The robot's foot is hollow, and the supply wires run through it. Close it from below against dust and splashes.

The foot offers a recess, Ø158.4 and 4 mm deep from the mounting plane. In its floor are four M3 threads on Ø151, evenly spaced, and inside them a groove with a 142 × 1.5 O-ring that needs a flat face to press on. M3 button heads are 1.65 mm high. Nothing may stand out past the mounting plane, or the foot will rock on its machine. A cable tie mount, 19 mm square, is glued to the inner face 56 mm from the centre. The cover carries no other load. We make 4,000 arms a year.

A flat face, four holes and no load: that is a disc cut from sheet by laser, with no tool to pay for. 5052 doesn't rust, and the sheet's own surface is smooth enough for the O-ring and the glued mount.

The thickness follows from the recess. With 2 mm of sheet, 2 mm remain below it for the 1.65 mm heads, which stay 0.35 inside the mounting plane. A 3 mm sheet would push them out.

At Ø158 the disc has 0.2 mm of play all round. The holes are Ø3.4, with 1.8 mm of metal left to the edge.

The part in FreeCAD (millimetres):

```python
"""Foot cover. z = 0 is its outer face, 2 mm inside the foot's mounting plane; the inner face is at z = 2."""

import math
import FreeCAD as App
import Part
from FreeCAD import Vector

CLEAR = {3: 3.4, 4: 4.5, 5: 5.5, 6: 6.6, 8: 8.5, 10: 11}
COVER_D = 158
COVER_T = 2
COVER_PCD = 151


def polar(r, angle, z=0):
    return Vector(r * math.cos(math.radians(angle)), r * math.sin(math.radians(angle)), z)


def circle_of(count, start=0):
    return [start + k * 360 / count for k in range(count)]


def holes(r, angles, d, z0, z1):
    """Makes the cutters for holes along z, on a circle of radius r."""
    return [Part.makeCylinder(d / 2, abs(z1 - z0), polar(r, a, min(z0, z1))) for a in angles]


COVER_SCREWS = circle_of(4, 20)

cover = Part.makeCylinder(COVER_D / 2, COVER_T)
cover = cover.cut(holes(COVER_PCD / 2, COVER_SCREWS, CLEAR[3], 0, COVER_T))

result = cover
Part.show(result)
```
